Four cables run through the middle of a fast hollow shaft in a robot's forearm and must not rub on it. This part shields them and turns slowly with the forearm. Distances run backward from the front face of the web inside the forearm's hub.

- The hub has a 10 mm thick web with a 15 mm hole, from 0 to 10 mm. Both mouths of the hole have a 0.5 mm chamfer, which opens them to 16 mm. This is the only place to hold the part.
- The hollow shaft has an 18 mm bore and runs from 44 to 309 mm. It turns at up to 2,930 rpm and must never be touched.
- The shield must cover the shaft's whole length but not pass 320 mm, where the cables turn aside.
- The cables are two of 4 mm and two of 3.5 mm, and together need 11.1 mm.
- They are drawn through at assembly and twist a little in use.
- 120 are needed a year.

Held at one end only, the part has to stay straight inside a spinning bore. Drawn S235 tube, 16 mm outside and 13 mm inside, leaves 1 mm to the shaft all round and nearly 2 mm of slack across the cables.

It stands 302 mm out of the web. With the cables in it, it sags only about 0.02 mm under its own weight, which leaves the gap for errors of alignment. The seat must be true: a tilt of 0.05 mm across the tube's 16 mm would move the far end by 0.9 mm.

The front 10 mm is turned to 15.025 mm, a press fit in the 15 mm hole, and the step behind it is to stop against the web. The hole's 0.5 mm chamfer opens to 16 mm, the tube's full width, and leaves the step no flat face to set its depth or hold it square. So the hub's designer is asked to reduce the chamfer at the rear of the hole from 0.5 to 0.2 mm. That leaves a flat 0.3 mm wide all round under the step, and the tube's own 0.3 mm chamfer still leads it in. The step's inner corner is turned with a radius of 0.2 mm at most, so that it clears the smaller chamfer and the step lands on its flat. At 312 mm long, the tube ends flush with the web's front and 3 mm beyond the shaft's rear, so the cables never meet the shaft's edge. Both mouths are rounded inside, 1 mm at the rear and 0.5 mm at the front, to spare the cables' jackets.

The model, in CadQuery, shows only the tube:

```python
"""Guard tube. Pressed into the forearm's hub, it turns with the leads and stands clear inside the hollow shaft; both mouths are rounded.
z = 0 is its rear end and z runs forward; the front face of the hub's web is at z = 312."""

import cadquery as cq

PRESS = 0.025
GUARD_D, GUARD_BORE, GUARD_SEAT, GUARD_L = 16, 13, 15, 312  # the tube that keeps the wrist's leads off the hollow shaft

HUB_WEB_T = 10

seat, shoulder = GUARD_SEAT + PRESS, GUARD_L - HUB_WEB_T  # the step's inner corner: radius 0.2 at most, to clear a 0.2 chamfer on the hub's hole
guard = (
    cq.Workplane("XZ")
    .moveTo(GUARD_BORE / 2 + 1, 0)
    .lineTo(GUARD_D / 2 - 0.3, 0)
    .lineTo(GUARD_D / 2, 0.3)
    .lineTo(GUARD_D / 2, shoulder)
    .lineTo(seat / 2, shoulder)
    .lineTo(seat / 2, GUARD_L - 0.3)
    .lineTo(seat / 2 - 0.3, GUARD_L)
    .lineTo(GUARD_BORE / 2 + 0.5, GUARD_L)
    .tangentArcPoint((GUARD_BORE / 2, GUARD_L - 0.5), relative=False)
    .lineTo(GUARD_BORE / 2, 1)
    .tangentArcPoint((GUARD_BORE / 2 + 1, 0), relative=False)
    .close()
    .revolve(360, (0, 0, 0), (0, 1, 0))
)

result = guard
```
